Floor of a 5.5 kg table-top robot, 30 a year. Datum: centre of the top face, front -Y, angles from the front, mm.

- Below: eight 20 mm feet on a 248 circle.
- Drum, 270 outside.
- Four posts at (±60, ±60), 6 mm pilots, M4 threads.
- Sensor brackets at 0° and ±48°: 2.9 screws 118 out, ±22 across; 4 mm pegs 126 out, ±18.
- Door tabs at ±134°: 2.9 screws 124 out, ±10; 4 mm pegs 120 and 128 out.
- Rear panel: M3 studs (±40, 102).
- Lead post: 2.9 screws (±13.5, -12.5), 4 mm pegs (±6, -12.5).
- Boards 8 above the top, M3 holes: 91 x 63 about (0, 30), 81 x 53 about (0, -50), 31 x 41 about (92, 0). They need air from below.

5 N at 638 above the table must not tip the robot.

The robot is light and gets pushed high up, so I want weight at the feet. A 270 mm disc of 2 mm mild steel weighs about 0.8 kg after its slots; aluminium would give a third of that. The extra half kilogram adds 0.5 x 9.81 x 0.115 = 0.6 N m against tipping, where the push needs 3.2.

Everything on the plate is flat work, so it is one laser-cut blank, deburred and powder coated. The disc matches the drum's outside, so no rim sticks out. Pegs sit in 4.4 mm holes and place the printed pieces, while the screws pass through 3.4 mm clearance holes. The boards' standoffs are clinched into twelve 4.2 mm holes, which saves loose nuts. They go in before the powder coat, with their threads plugged, because the coat would narrow the holes by 0.1 to 0.2 mm and keep them out. The posts' four 6.2 mm holes are plugged too, as the coat could take all the play of the 6 mm pilots. Rows of 6 mm slots lie under each board, and seven more at the side let air into the drum.

The model, in FreeCAD:

```python
"""Base plate. Its underside is z = 0; the brief's datum, the top face, is z = 2."""

import math

import FreeCAD as App
import Part
from FreeCAD import Vector

CLEAR = {2: 2.4, 2.5: 2.9, 3: 3.4}  # ISO 273 medium, by thread size
CLINCH_HOLE = 4.2
PEG_D = 4
DRUM_R = 135
BASE_T = 2
POST_GRID = 120
POST_PILOT = (6, 1.5)
RANGER_ANGLES = (-48, 0, 48)
RANGER_FEET, RANGER_FEET_R, RANGER_PEGS = 44, 118, (36, 126)
PANEL_Y = 114
PANEL_SCREWS = (80, 12)
DOOR_HALF = 46
TAB_ANGLES = (DOOR_HALF - 180, 180 - DOOR_HALF)
TAB_R = 124
TAB_SCREWS = 20
BOARD_INSET = 4.5
BOARDS = {"Power board": ((0, 30), (100, 72)), "Control board": ((0, -50), (90, 62)), "Audio board": ((92, 0), (40, 50))}  # middle and size
VENT_X, VENT, VENT_PITCH, VENTS = -86, (44, 6), 12, 7
CLAMP_BOSS = 9
ANCHOR_Y = -8
ANCHOR_SCREWS = 27
ANCHOR_PEGS = 12


def grid(a, b):
    return [(x * a / 2, y * b / 2) for x in (-1, 1) for y in (-1, 1)]


ANCHOR_HOLES, ANCHOR_PEG_HOLES = ([(s * pitch / 2, ANCHOR_Y - CLAMP_BOSS / 2) for s in (-1, 1)] for pitch in (ANCHOR_SCREWS, ANCHOR_PEGS))


def round_drum(angle, radius, across=0):
    """A point of the plan, at an angle from straight ahead."""
    a = math.radians(angle)
    return (across * math.cos(a) + radius * math.sin(a), across * math.sin(a) - radius * math.cos(a))


RANGER_FOOT_HOLES = [round_drum(a, RANGER_FEET_R, s * RANGER_FEET / 2) for a in RANGER_ANGLES for s in (-1, 1)]
TAB_HOLES = [round_drum(a, TAB_R, s * TAB_SCREWS / 2) for a in TAB_ANGLES for s in (-1, 1)]
PEG_HOLES = [round_drum(a, RANGER_PEGS[1], s * RANGER_PEGS[0] / 2) for a in RANGER_ANGLES for s in (-1, 1)] + [round_drum(a, r) for a in TAB_ANGLES for r in (TAB_R - 4, TAB_R + 4)]
PANEL_HOLES = [(s * PANEL_SCREWS[0] / 2, PANEL_Y - PANEL_SCREWS[1]) for s in (-1, 1)]
BOARD_HOLES = {name: grid(w - 2 * BOARD_INSET, h - 2 * BOARD_INSET) for name, (_, (w, h)) in BOARDS.items()}
STANDOFFS = [(BOARDS[name][0][0] + x, BOARDS[name][0][1] + y) for name in BOARDS for x, y in BOARD_HOLES[name]]


def holes(points, radius):
    return [Part.makeCylinder(radius, BASE_T + 2, Vector(x, y, -1)) for x, y in points]


def slot(x, y, length, width, angle=0):
    """A cutter for a round-ended slot, by its middle and overall size."""
    r = width / 2
    c = length / 2 - r
    outline = Part.Wire([
        Part.LineSegment(Vector(-c, -r, 0), Vector(c, -r, 0)).toShape(),
        Part.Arc(Vector(c, -r, 0), Vector(c + r, 0, 0), Vector(c, r, 0)).toShape(),
        Part.LineSegment(Vector(c, r, 0), Vector(-c, r, 0)).toShape(),
        Part.Arc(Vector(-c, r, 0), Vector(-c - r, 0, 0), Vector(-c, -r, 0)).toShape(),
    ])
    cutter = Part.Face(outline).extrude(Vector(0, 0, BASE_T + 2))
    cutter.Placement = App.Placement(Vector(x, y, -1), App.Rotation(Vector(0, 0, 1), angle))
    return cutter


def spread(pitch, count):
    """Evenly spaced offsets, centred on zero."""
    return [(i - (count - 1) / 2) * pitch for i in range(count)]


cutters = holes(grid(POST_GRID, POST_GRID), POST_PILOT[0] / 2 + 0.1)
cutters += holes(PEG_HOLES + ANCHOR_PEG_HOLES, PEG_D / 2 + 0.2)
cutters += holes(RANGER_FOOT_HOLES + TAB_HOLES + PANEL_HOLES + ANCHOR_HOLES, CLEAR[3] / 2)
cutters += holes(STANDOFFS, CLINCH_HOLE / 2)
cutters += [slot(VENT_X, y, *VENT) for y in spread(VENT_PITCH, VENTS)]
for (mx, my), (w, h) in BOARDS.values():  # air for the boards
    cutters += [slot(mx + x, my, h - 20, VENT[1], 90) for x in spread(VENT_PITCH, int(w / VENT_PITCH) - 1)]

base = Part.makeCylinder(DRUM_R, BASE_T).cut(cutters)

result = base
Part.show(result)
```
